Owners lift the dust bin out of a robot vacuum cleaner, take off this cover and tip out the dirt. It must come off and go back by hand, hundreds of times.

Datum: the middle of the bin's rim, looking down, rim height 0.
- Rim: 111.7 mm wide, 100.7 mm front to rear, corners R6.8, wall 2 mm. The walls lean in by 1.5° going down.
- Front and rear walls each have a bead in the middle, 18 mm wide and 0.75 mm proud, from the rim down to −5.5.
- A filter stands across the bin. Its rear face is 41.5 mm behind the middle and its top is at −0.4. Foam ahead of it presses it back onto upright ribs in the bin, where its top comes to 42.3 mm behind the middle. Air must not slip over it.
- Two turn buttons press on the side edges at height 2, together with 27 N.
- Room: 12 mm above the rim in the middle; 2.6 mm outside the front and rear walls over 30 mm, down to −7.7.
- 30,000 covers a year.

The catches bend at every emptying, so I chose polypropylene, which puts up with repeated flexing, and mould the cover in one piece.

A 2 mm plate lies on the rim. Its top meets the turn buttons, and their 27 N passes straight down into the bin's walls. A lip 3 mm deep fits just inside the rim and keeps the cover in place.

At front and rear a loop, 28 mm wide and 1.4 mm thick, drops over the bead, which snaps into its 20 mm eye. The loop gives way by about 0.65 mm over 6.4 mm of length: 1.5 × 1.4 × 0.65/6.4² = 3% strain, which polypropylene tolerates. A small bevel at the foot leads it over the bead.

The cover must also come off again by lifting. The bead's underside is square, and a square lower edge of the eye would catch under it by 0.53 mm. The lip's play of 0.1 mm in the rim can make that 0.63 mm. So the eye's lower edge has a 45° bevel of 0.8 mm on the side toward the bin, which leaves 0.05 mm of the loop's upright face above its lead-in. The cover can rise 0.4 mm before the bevel meets the bead; in the robot the turn buttons hold it down. A thumb pushing up under the loop frees it: its two legs, 4 mm wide, take 3 × 1300 × 1.83 × 0.53/6.4³ = 14.4 N to bend, and with friction of 0.3 the slope makes that 14.4 × 1.3/0.7 = 27 N.

A rib 3 mm deep runs across just behind the filter's top, in line with the bin's upright ribs. The foam presses the filter against it, which closes the way over it. On top, an upright grip 50 mm long and 8 mm high gives fingers a hold and stays within the 12 mm of room.

The model, in build123d:

```python
"""Bin cover. The middle of the bin's rim is at x = 0, y = -48.5, z = 133; the rear is toward +y."""

import math
from build123d import *

THIN = 2.0
RIB = 1.8
DRAFT = 1.0
LEAST_DRAFT = 0.6
SHUT_OFF = 4.0  # the lean of an opening in which the mould's halves pass each other
RISER_TOP = 60
SEAL_THICK = 4
SEAL_SQUEEZE = 1.4
BIN_Z, BIN_TOP, BIN_HALF, BIN_YS, BIN_DRAFT = RISER_TOP + SEAL_THICK - SEAL_SQUEEZE, 133, 54, (-97, 0), 1.5
FILTER_Y = -7
BEAD_WIDTH = 18
BEAD_HEIGHT = 5.5
LOOP_WIDTH = 28
LOOP_THICK = 1.4


def tan(degrees):
    return math.tan(math.radians(degrees))


def drafted(sketch, amount, draft=DRAFT, mode=Mode.ADD):
    """Extrudes each face of a sketch along its normal, narrowing by the draft."""
    for face in sketch.faces():
        plane = Plane(face.center(), z_dir=face.normal_at() * math.copysign(1, amount))
        add(tapered(face, plane, abs(amount), draft), mode=mode)


def tapered(face, plane, length, draft):
    solid = Solid.extrude(face, plane.z_dir * length)
    sides = [f for f in solid.faces() if f.geom_type != GeomType.PLANE or abs(f.normal_at().dot(plane.z_dir)) < 0.5]
    return solid.draft(sides, plane, draft) if draft else solid


def pad(xs, ys, z0, z1, r=0.0, draft=DRAFT, mode=Mode.ADD, on=Plane.XY):
    """A block or pocket with round corners, xs by ys at z0, that narrows toward z1."""
    with BuildSketch(on.offset(z0)) as outline:
        with Locations((sum(xs) / 2, sum(ys) / 2)):
            size = abs(xs[1] - xs[0]), abs(ys[1] - ys[0])
            RectangleRounded(*size, r) if r else Rectangle(*size)
    drafted(outline.sketch, z1 - z0, draft, mode)


def span(size, middle=0.0):
    return middle - size / 2, middle + size / 2


def rib(a, b, z0, z1, thick=RIB, on=Plane.XY):
    """A rib from a to b that is thinnest at z1."""
    with BuildSketch(on.offset(z0)) as outline:
        with Locations(Location(((a[0] + b[0]) / 2, (a[1] + b[1]) / 2), math.degrees(math.atan2(b[1] - a[1], b[0] - a[0])))):
            Rectangle(math.dist(a, b), thick + 2 * abs(z1 - z0) * tan(LEAST_DRAFT))
    drafted(outline.sketch, z1 - z0, LEAST_DRAFT)


def bin_grow(z):
    return (z - BIN_Z) * tan(BIN_DRAFT)


def bin_body(inset, z0, z1, draft=-BIN_DRAFT, mode=Mode.ADD):
    grow = bin_grow(z0) - inset
    pad(span(2 * (BIN_HALF + grow)), (BIN_YS[0] - grow, BIN_YS[1] + grow), z0, z1, 5 + grow, draft, mode)


FILTER_SEAT = FILTER_Y + 1.4
BIN_ENDS = [(y + way * bin_grow(BIN_TOP), way) for y, way in zip(BIN_YS, (-1, 1))]  # front and rear wall at the rim, and the way out


def loop_eyes():
    """The eyes of the cover's two loops, which drop over the bin's beads."""
    with BuildPart() as eyes:
        for y, way in BIN_ENDS:
            pad(span(BEAD_WIDTH + 2), (y - way * 0.6, y + way * 8), BIN_TOP + THIN, BIN_TOP - BEAD_HEIGHT - 0.15, draft=SHUT_OFF)
            # A bar on its corner bevels the eye's lower edge by 0.8, so that the bead lets go when the cover is lifted
            pad(span(BEAD_WIDTH + 0.5), span(2), -1, 1, draft=0, on=Plane((0, y, BIN_TOP - BEAD_HEIGHT + 0.3), (1, 0, 0), (0, 1, 1)))
    return eyes.part


middle, foot = sum(BIN_YS) / 2 + 8, BIN_TOP - BEAD_HEIGHT - 1.7
with BuildPart() as piece:
    bin_body(0, BIN_TOP, BIN_TOP + THIN, 0)
    with BuildPart(mode=Mode.PRIVATE) as plug:
        bin_body(THIN + 0.1, BIN_TOP - 3, BIN_TOP)
        bin_body(THIN + 1.3, BIN_TOP - 3, BIN_TOP, DRAFT, Mode.SUBTRACT)
    add(plug.part)
    reach = BIN_HALF + bin_grow(BIN_TOP) - THIN - 0.7
    rib((-reach, FILTER_SEAT), (reach, FILTER_SEAT), BIN_TOP, BIN_TOP - 3, 1.2)
    rib((-25, middle), (25, middle), BIN_TOP + THIN, BIN_TOP + THIN + 8, 1.6)  # the grip
    for y, way in BIN_ENDS:
        inner, outer = y + way * 0.1, y + way * (0.1 + LOOP_THICK)
        pad(span(LOOP_WIDTH), (y - way, outer), BIN_TOP, BIN_TOP + THIN, draft=0)
        pad(span(LOOP_WIDTH), (inner, outer), BIN_TOP, foot, draft=LEAST_DRAFT)
        chamfer(min(piece.edges().filter_by(Axis.X), key=lambda edge: edge.distance_to((0, inner, foot))), 0.7)  # the lead-in
    add(loop_eyes(), mode=Mode.SUBTRACT)

result = piece.part
```
